Coolant spray must stay out of a servo motor's encoder room, whose mouth is milled but whose lid is left as cast. This piece seals the joint to IP65.
- Gap between lid and mouth: 2 mm, fixed by feet on the lid.
- The land's outside is 101 across, with a flat top 68 wide, 54 above the axis.
- The lid's lip bounds the seal inside: 94.8 across, flat top 60.3 wide, 50.5 above the axis. The land itself ends at the room's wall, 0.3 outside the lip all round.
- Four M4 screws on a 98 circle at 45°, each in an ear of 8.4. Outside each one a foot 7 wide stands on the land.
- The lip carries the seal during fitting.
- The joint is opened when an encoder is changed.
- 10,000 a year.

The lid's cast face calls for something soft that takes up its unevenness at low screw force. I choose closed-cell silicone sponge, which doesn't soak up coolant, in a 3 mm sheet. The fixed 2 mm gap squeezes it by a third.

It is flat, so a steel-rule die cuts it whole, with no joint in the ring. The inside follows the lip, which holds it in place. The band is 3.1 wide round the circle and 3.5 at the flat top.

At each ear the seal runs inboard of the screw, so water that follows the thread stays outside. Notches 7.6 wide let the lid's feet through. The narrowest place is the 1.6 left between a notch's corner and the lip, beside the flat top, and that is where a leak test should look first. Only 1.3 of it bears on the mouth; the other 0.3 spans the gap between the lip and the room's wall.

The model, in build123d:

```python
"""Lid gasket. Drawn at its free thickness; the lid squeezes it by a third."""

import math
from build123d import *

REAR_D = 101
REAR_WALL = 2.8
HUMP_W, HUMP_TOP, HUMP_WALL = 68, 54, 3.2  # flat top under the connectors
EAR_PCD = 98
EAR_D = 8.4
GASKET_T = 3
GASKET_HOLE = 4.2
LIP_PLAY = 0.3
FOOT_W = 7


def sharp(sketch):
    """The vertices of a sketch at which its outline has a kink."""
    ends = [(edge @ t, edge % t) for edge in sketch.edges() for t in (0, 1)]
    ways = lambda vertex: [way for point, way in ends if (point - Vector(vertex)).length < 1e-4]
    return [vertex for vertex in sketch.vertices() if abs(Vector.dot(*ways(vertex))) < 0.999]


def rear_outline(grow=0.0):
    """The rear housing at its mouth: round, flat on top, with four ears for the lid's screws."""
    with BuildSketch() as rear:
        with Locations(Rot(0, 0, 90)):
            Circle(REAR_D / 2 + grow)
        RectangleRounded(HUMP_W + 2 * grow, HUMP_TOP + grow, 6 + grow, align=(Align.CENTER, Align.MIN))
        with PolarLocations(EAR_PCD / 2, 4, 45), Locations(Rot(0, 0, 180)):
            Circle(EAR_D / 2 + grow)
        fillet(sharp(rear), 3 - grow)
    return rear.sketch


def rear_room(inset=0.0):
    """The encoder's room at its mouth."""
    with BuildSketch() as room:
        with Locations(Rot(0, 0, 90)):
            Circle(REAR_D / 2 - REAR_WALL - inset)
        Rectangle(HUMP_W - 2 * inset, HUMP_TOP - HUMP_WALL - inset, align=(Align.CENTER, Align.MIN))
        ear_pitch, ear = EAR_PCD / math.sqrt(2) - EAR_D + REAR_D / 2, REAR_D / 2 + 2 * inset
        with GridLocations(ear_pitch, ear_pitch, 2, 2):
            RectangleRounded(ear, ear, EAR_D / 2 + inset, mode=Mode.SUBTRACT)
        fillet(sharp(room), max(2.5 - inset, 1))
    return room.sketch


def gasket_outline():
    """Notched for the lid's screws and feet; it runs inboard of them."""
    with BuildSketch() as gasket:
        add(rear_outline())
        with PolarLocations(EAR_PCD / 2, 4, 45):
            Circle(GASKET_HOLE / 2, mode=Mode.SUBTRACT)
            with Locations((-0.3, 0)):
                Rectangle(EAR_D, FOOT_W + 0.6, align=(Align.MIN, Align.CENTER), mode=Mode.SUBTRACT)
    return gasket.sketch


with BuildPart() as gasket:
    with BuildSketch():
        add(gasket_outline())
        add(rear_room(LIP_PLAY), mode=Mode.SUBTRACT)
    extrude(amount=GASKET_T)

result = gasket.part
```
